Needed: something to keep walls and furniture off the four propellers of a 54 g indoor quadcopter. It should pull off by hand. 50,000 a year.

All sizes in mm, from the centre of the rotor square, floor z = 0:

- Propellers at x, y = ±33, 54.8 dia. Blades sweep z = 33.8 to 36.6; hubs end at 37.6.
- It mounts on four motor sockets on the same axes, 10.5 dia. at z = 31.2, widening 1° a side below. Each is slotted into four springy fingers, centred along x and y, which must be pressed inward on the motor. The two outboard fingers end at z = 31.2, the two inboard ones at 32.
- The arms' tops lie at z = 26.4. On each arm a 3 dia. lamp, 7.2 outboard of the propeller's axis, rises to z = 27.4.
- A fork reaches each hub's underside from the hull side, through a notch in the socket, 5 wide and down to z = 31.2.
- The craft must fit a box of 150 x 150 x 50.
- A wall met at 1 m/s brings 27 mJ.

One moulding in PP does it, since PP bends where a stiffer plastic would crack.

The rim follows four lobes joined by hollow waists, about 541 mm round; four full rings would take 1005. It is 1 mm thick, runs from z = 33 to 37 to cover the blades, and clears their tips by 11.6 mm. A flange 1 mm wide stiffens it and carries the mould's parting line. Four tabs rise to z = 41, above the hubs, for landings upside down. The whole is 148 mm wide.

Two struts of 2.5 x 2.5 mm join each lobe to its collar. The collar has 0.12 mm of play on the socket except at four flats, 0.06 mm tight, which press the fingers. A lip stops it on the outboard pair, and a notch lets the fork in.

The guard pulls off by hand only once the four propellers are off, since its struts and collars lie under the blades. The fork takes them off first, and the user's instructions must say so. A one-piece guard can't do better: each collar must close round its socket to press all four fingers, so it can't pass the blades above. The other way is four loose collars that stay on the sockets, and a rim that clips to them. That takes a second moulding and clips yet to be designed, so the lead engineer must choose between it and the fork.

The ejector pads under the flange face down, and so do the ejector flats on four of the struts, 0.3 mm deep at z = 28.55. With flats on the struts' tops, pins in one half of the mould couldn't use both.

Lobes of 31.3 mm radius on struts of 2.1 x 2.1 mm would miss 1 m/s. At an estimated 1 mm a newton, their rim would reach the blades above about 0.4 m/s: 1 m/s takes 7.3 mm, and the gap would be 2.9. So the lobes are 40 mm in radius and the struts 2.5 x 2.5 mm, which adds about half a gram. The gap is then 11.6 mm. By the cube of its radius the rim gives about 2.1 mm a newton, so 1 m/s takes about 10.7 mm. That rests on the estimate, so before the mould is made, a sample machined from PP must give no more than 2.4 mm a newton. At 148 mm wide, the whole still fits the box.

The model, in FreeCAD:

```python
"""Guard."""

import math

import FreeCAD as App
import Part
from FreeCAD import Vector

ROTOR_XY = 33  # the rotor axes stand on a 66 mm square
BOSS_DRAFT = 1
PIN_DRAFT = 0.6
LEAD_IN = 0.3
MOTOR_TOP_Z = 31.2
SOCKET_D = 10.5
FORK_W = 5  # notch in socket and collar, through which the propeller tool gets under the hub
LOBE_R, GUARD_WAIST, GUARD_WAIST_R = 40, 64.5, 4.5  # the lobes leave the rim room to give when it meets a wall
RIM_T, RIM_Z, RIM_TOP_Z, RIM_DRAFT = 1, 33, 37, 1
FLANGE_W, FLANGE_T, FLANGE_Z = 1, 0.9, 34.8
TAB_W, TAB_TOP_W, TAB_TOP_Z, TAB_R = 8.8, 4.8, 41, 0.6
POST = [(2.8, RIM_Z + 0.3), (2.5, 31.6), (0.3, 28.1)]  # half width, z
STRUT_Z, STRUT_H, STRUT_W, STRUT_FLAT = 29.5, 2.5, 2.5, 0.6
STRUT_PATH = [(5.3, 0.7), (14, 1.3), (39.2, -3.2)]  # from the rotor axis: outward, sideways
COLLAR_D, COLLAR_Z, COLLAR_TOP_Z, COLLAR_MOUTH_D = 12.1, 27.6, 32, 7.6  # follows the socket
COLLAR_PLAY, COLLAR_GRIP = 0.12, 0.06  # on the diameter: in the bore, and between its four flats
EJECTOR_D, EJECTOR_ANGLE, EJECTOR_AT = 1.6, 33, (8.4, 1.1)  # pads under the flange, and a flat under each side strut
FAR = 60  # how far cutters reach
ORIGIN, UP = Vector(0, 0, 0), Vector(0, 0, 1)


def slope(degrees):
    return math.tan(math.radians(degrees))


def slab(x0, x1, y0, y1, z0, z1):
    return Part.makeBox(x1 - x0, y1 - y0, z1 - z0, Vector(x0, y0, z0))


def pin(d, z0, z1):
    """A round of diameter d at z0 that widens toward z1."""
    return Part.makeCone(d / 2, d / 2 + (z1 - z0) * slope(PIN_DRAFT), z1 - z0, Vector(0, 0, z0))


def polygon(points):
    return Part.Face(Part.makePolygon(points + points[:1]))


def rectangle(x0, x1, y0, y1, z):
    return [Vector(x0, y0, z), Vector(x1, y0, z), Vector(x1, y1, z), Vector(x0, y1, z)]


def drafted(bottom, top):
    """The solid between two rectangles."""
    faces = [polygon(bottom), polygon(top)]
    for i in range(4):
        faces.append(polygon([bottom[i - 1], bottom[i], top[i], top[i - 1]]))
    return Part.makeSolid(Part.makeShell(faces))


def rib(x0, x1, y0, y1, z0, z1):
    """A rib with its draft, of the given size at its free end z1."""
    more = abs(z1 - z0) * slope(PIN_DRAFT)
    return drafted(rectangle(x0, x1, y0, y1, z1), rectangle(x0 - more, x1 + more, y0 - more, y1 + more, z0))


def tangents(wheels):
    """The common tangents along an anticlockwise chain of arcs, each from one arc to the next."""
    spans = []
    for (a, ra), (b, rb) in zip(wheels, wheels[1:] + wheels[:1]):
        angle = math.atan2(b.y - a.y, b.x - a.x) - math.acos((ra - rb) / (b - a).Length)
        out = Vector(math.cos(angle), math.sin(angle), 0)
        spans.append((a + out * ra, b + out * rb))
    return spans


def belt(wheels):
    """The face inside an anticlockwise chain of arcs and their common tangents."""
    spans = tangents(wheels)
    edges = []
    for i, (centre, r) in enumerate(wheels):
        start, end = spans[i - 1][1], spans[i][0]
        middle = centre + ((start + end) * 0.5 - centre).normalize() * abs(r)
        edges.append(Part.Arc(start, middle, end).toShape())
        edges.append(Part.LineSegment(*spans[i]).toShape())
    return Part.Face(Part.Wire(edges))


def drafted_belt(bottom, top):
    """The solid between two belts: cones round the arcs, planes along the tangents."""
    faces = [belt(bottom), belt(top)]
    low, high = tangents(bottom), tangents(top)
    for i, (centre, _) in enumerate(bottom):
        start, end = low[i - 1][1] - centre, low[i][0] - centre
        side = Part.LineSegment(low[i - 1][1], high[i - 1][1]).toShape()
        faces.append(side.revolve(centre, start.cross(end), math.degrees(start.getAngle(end))))
        faces.append(polygon([low[i][0], low[i][1], high[i][1], high[i][0]]))
    return Part.makeSolid(Part.makeShell(faces))


def fork_notch():
    """Open toward the hull, down to the motor's face."""
    return rib(-COLLAR_D, 0, -FORK_W / 2, FORK_W / 2, COLLAR_TOP_Z + 1, MOTOR_TOP_Z)


GUARD_MID_Z = FLANGE_Z + FLANGE_T / 2


def guard_plan(inset, z):
    """Four lobes round the rotors, joined by hollow waists."""
    quarter = [(Vector(GUARD_WAIST, 0, z), -GUARD_WAIST_R), (Vector(ROTOR_XY, ROTOR_XY, z), LOBE_R)]
    return [(App.Rotation(UP, turn).multVec(centre), r - inset) for turn in range(0, 360, 90) for centre, r in quarter]


def guard_outside(z):
    """The block within the rim's outer face, from its middle to z."""
    return drafted_belt(guard_plan(0, GUARD_MID_Z), guard_plan(abs(z - GUARD_MID_Z) * slope(RIM_DRAFT), z))


def guard_inside(low):
    """The room within the rim, from above down to low."""
    top = TAB_TOP_Z + 2
    return drafted_belt(*[guard_plan(RIM_T + (GUARD_MID_Z - z) * slope(RIM_DRAFT), z) for z in (low, top)])


def collar_bore():
    """Pushed on the motor socket until a lip meets the outer fingers. A flat presses each finger on the can, and the ring between the flats is the spring."""
    def radius(across, z):
        return across / 2 + (MOTOR_TOP_Z - z) * slope(BOSS_DRAFT)

    def square(z):
        r = radius(flats, z)
        return rectangle(-r, r, -r, r, z)

    clear, flats = SOCKET_D + COLLAR_PLAY, SOCKET_D - COLLAR_GRIP
    height, base = COLLAR_TOP_Z - COLLAR_Z, Vector(0, 0, COLLAR_Z)
    bore = Part.makeCone(radius(clear, COLLAR_Z), radius(clear, COLLAR_TOP_Z), height, base)
    bore = bore.common(drafted(square(COLLAR_Z), square(COLLAR_TOP_Z + 1))).rotated(ORIGIN, UP, 45)
    bore = bore.cut(slab(-LEAD_IN, COLLAR_D, -COLLAR_D, COLLAR_D, MOTOR_TOP_Z, COLLAR_TOP_Z))
    mouth = Part.makeCylinder(COLLAR_MOUTH_D / 2, height, base)
    lead_in = Part.makeCone(radius(clear, COLLAR_Z) + LEAD_IN / 2, flats / 2, 2 * LEAD_IN, base)
    return bore.fuse(mouth).fuse(lead_in)


def at_hub(shape, turn=0):
    """From the rotor axis to its place; x runs outward at the given turn."""
    return shape.rotated(ORIGIN, UP, turn).translated(Vector(ROTOR_XY, -ROTOR_XY, 0))


def plate(points):
    """An outline of (sideways, z) points, extruded through the rim's wall."""
    return polygon([Vector(LOBE_R - 3, y, z) for y, z in points]).extrude(Vector(6, 0, 0))


struts = (0, -90)

# what stays of the rim's wall: the band, a tab on the diagonal and two posts
tab = plate([(-TAB_W / 2, RIM_TOP_Z), (TAB_W / 2, RIM_TOP_Z), (TAB_TOP_W / 2, TAB_TOP_Z), (-TAB_TOP_W / 2, TAB_TOP_Z)])
tab = tab.makeFillet(TAB_R, [e for e in tab.Edges if e.CenterOfMass.z > TAB_TOP_Z - 0.01 and e.BoundBox.XLength > 5])
sideways = STRUT_PATH[-1][1]
post = plate([(sideways + w, z) for w, z in POST[::-1]] + [(sideways - w, z) for w, z in POST])
post = post.makeFillet(3, [e for e in post.Edges if abs(e.CenterOfMass.z - POST[1][1]) < 0.01])
profile = slab(0, 2 * FAR, -2 * FAR, 0, RIM_Z, RIM_TOP_Z)
profile = profile.multiFuse([at_hub(tab, -45)] + [at_hub(post, turn) for turn in struts])

# the strut follows an arc, so it is revolved about the arc's centre
start, middle, end = [Vector(x, y, STRUT_Z) for x, y in STRUT_PATH]
centre = Part.Circle(start, middle, end).Center
side = (start - centre).normalize()
half = [(-STRUT_H / 2, STRUT_FLAT / 2), (0, STRUT_W / 2), (STRUT_H / 2, STRUT_FLAT / 2)]
section = polygon([start + UP * u + side * v for u, v in half + [(-u, -v) for u, v in half]])
strut = section.revolve(centre, Vector(0, 0, -1), math.degrees((start - centre).getAngle(end - centre)))

collar = polygon([
    Vector(0, 0, COLLAR_Z),
    Vector(COLLAR_D / 2, 0, COLLAR_Z),
    Vector(COLLAR_D / 2 + 0.05, 0, STRUT_Z),
    Vector(COLLAR_D / 2, 0, COLLAR_TOP_Z),
    Vector(0, 0, COLLAR_TOP_Z),
]).revolve(ORIGIN, UP, 360)

# one quarter of the guard, then its mirror images
guard = guard_outside(TAB_TOP_Z + 1).fuse(guard_outside(COLLAR_Z))
guard = guard.common(profile)
guard = guard.fuse(belt(guard_plan(-FLANGE_W, FLANGE_Z)).extrude(Vector(0, 0, FLANGE_T)))
pad = pin(EJECTOR_D, RIM_Z, GUARD_MID_Z).rotated(ORIGIN, UP, 180)  # its seam lies within the rim
pads = [at_hub(pad.translated(Vector(LOBE_R, 0, 0)), turn) for turn in (EJECTOR_ANGLE, -90 - EJECTOR_ANGLE)]
waist_pad = pad.translated(Vector(GUARD_WAIST - GUARD_WAIST_R, 0, 0))
pads += [waist_pad, waist_pad.rotated(ORIGIN, UP, -90)]
guard = guard.multiFuse(pads)
guard = guard.cut(guard_inside(COLLAR_Z - 1))
guard = guard.multiFuse([at_hub(strut, turn) for turn in struts])
flat = Part.makeCylinder(STRUT_W / 2 + 0.2, 1, Vector(*EJECTOR_AT, STRUT_Z - STRUT_H / 2 + LEAD_IN - 1))  # faces down, like the pads
guard = guard.cut(at_hub(flat))
guard = guard.fuse(at_hub(collar, -45))
guard = guard.cut(at_hub(collar_bore(), -45))
guard = guard.cut(at_hub(fork_notch(), -45))
guard = guard.common(slab(0, 2 * FAR, -2 * FAR, 0, 0, FAR)).removeSplitter()
guard = guard.fuse(guard.mirror(ORIGIN, Vector(1, 0, 0))).removeSplitter()
guard = guard.fuse(guard.mirror(ORIGIN, Vector(0, 1, 0))).removeSplitter()

result = guard
Part.show(result)
```
